In a powered knife head, a rocking connecting rod drives a plunger that may also turn endlessly about its own upright axis. This part links the two. Datum: the wrist pin's axis, where it crosses the plunger's.
- Rod end: 10 mm thick, reaching 7 mm below the datum, rocking 4 degrees each way.
- Wrist pin: 6 mm across and 22 mm long, in two lined bushes 8 mm outside and 6 mm long, one each side of the rod.
- Two angular contact bearings, 22 mm outside and 14 mm long together, with their top face 10.5 mm below the datum. A stud head 11.4 mm across rises 2.5 mm above them.
- A ring with an M24 x 1 thread holds the bearings from below.
- Room: a 32 mm bore; a fixed nut lies 30.5 mm below the datum at the lowest point; the crank end of the rod starts 18 mm above, and the crank's counterweight beside it swings down to 10.5 mm above at the top of the stroke.
- Load 500 N, 1.5 kN in a jam, at up to 5,000 strokes a minute of 5 mm.
- 300 pieces a year.

Every gram here is shaken: at 5,000 strokes a minute the acceleration reaches about 700 m/s², so 10 g costs 7 N. That points to 7075 aluminium. I turn the body from bar with its bearing seat and thread, mill the cheeks and ream both bush holes in line.

The body is 28 mm across, 2 mm clear of the bore all round. An 11 mm gap gives the rod 0.5 mm on each side. The cheeks are 6 mm thick, the length of the bushes, and in a jam the bushes see 1,500 / (2 x 6 x 6) = 21 MPa.

A shoulder with an 18 mm hole presses on the bearings' outer rings and lets the stud head stand inside it. It is 2.5 mm thick. Below the seat, the M24 x 1 thread leaves a wall of about 2 mm. The fork ends 29.5 mm below the pin, 1 mm above the fixed nut.

The model, in CadQuery:

```python
"""Swivel fork."""

import cadquery as cq

SWIVEL_BEARING = (8, 22, 7)  # 708A, angular contact, matched back to back: clamping their inner rings preloads them
WRIST_BUSH = (6, 8, 6)
ROD_T = 10
FORK_D, FORK_TOP, FORK_BOTTOM, FORK_GAP, FORK_FLOOR, SWIVEL_TOP, SWIVEL_THREAD, SWIVEL_SHOULDER = 28, 7, -29.5, ROD_T + 1, -8, -10.5, 24, 18
FORK_FLATS = FORK_GAP + 2 * WRIST_BUSH[2]
SWIVEL_LOW = SWIVEL_TOP - 2 * SWIVEL_BEARING[2]
FORK_BORE = [
    (0, FORK_BOTTOM),
    (SWIVEL_THREAD / 2 + 0.3, FORK_BOTTOM),
    (SWIVEL_THREAD / 2, FORK_BOTTOM + 0.3),
    (SWIVEL_THREAD / 2, SWIVEL_LOW - 1.8),
    (SWIVEL_THREAD / 2 + 0.15, SWIVEL_LOW - 1.8),
    (SWIVEL_THREAD / 2 + 0.15, SWIVEL_LOW - 0.3),
    (SWIVEL_BEARING[1] / 2 + 0.4, SWIVEL_LOW - 0.3),
    (SWIVEL_BEARING[1] / 2, SWIVEL_LOW + 0.1),
    (SWIVEL_BEARING[1] / 2, SWIVEL_TOP),
    (SWIVEL_SHOULDER / 2, SWIVEL_TOP),
    (SWIVEL_SHOULDER / 2, FORK_FLOOR + 0.5),
    (0, FORK_FLOOR + 0.5),
]

# turned body and its stepped bore
fork = (
    cq.Workplane("XY", origin=(0, 0, FORK_BOTTOM))
    .circle(FORK_D / 2)
    .extrude(FORK_TOP - FORK_BOTTOM)
    .faces(">Z").edges().chamfer(3)
    .faces("<Z").edges().chamfer(0.3)
)
bore = cq.Workplane("XZ").polyline(FORK_BORE).close().revolve(360, (0, 0, 0), (0, 1, 0))
fork = fork.cut(bore)

# the gap for the rod, and the flats outside the cheeks
gap = (
    cq.Workplane("XY", origin=(0, 0, FORK_FLOOR))
    .rect(FORK_GAP, 2 * FORK_D)
    .extrude(FORK_TOP - FORK_FLOOR)
)
flats = (
    cq.Workplane("XY", origin=(0, 0, FORK_FLOOR))
    .rarray(FORK_FLATS + FORK_D, 1, 2, 1)
    .rect(FORK_D, 2 * FORK_D)
    .extrude(FORK_TOP - FORK_FLOOR)
)
fork = fork.cut(gap).cut(flats)

# wrist bush holes through both cheeks
wrist = cq.Workplane("YZ").circle(WRIST_BUSH[1] / 2).extrude(FORK_FLATS / 2, both=True)
fork = fork.cut(wrist)

result = fork
```
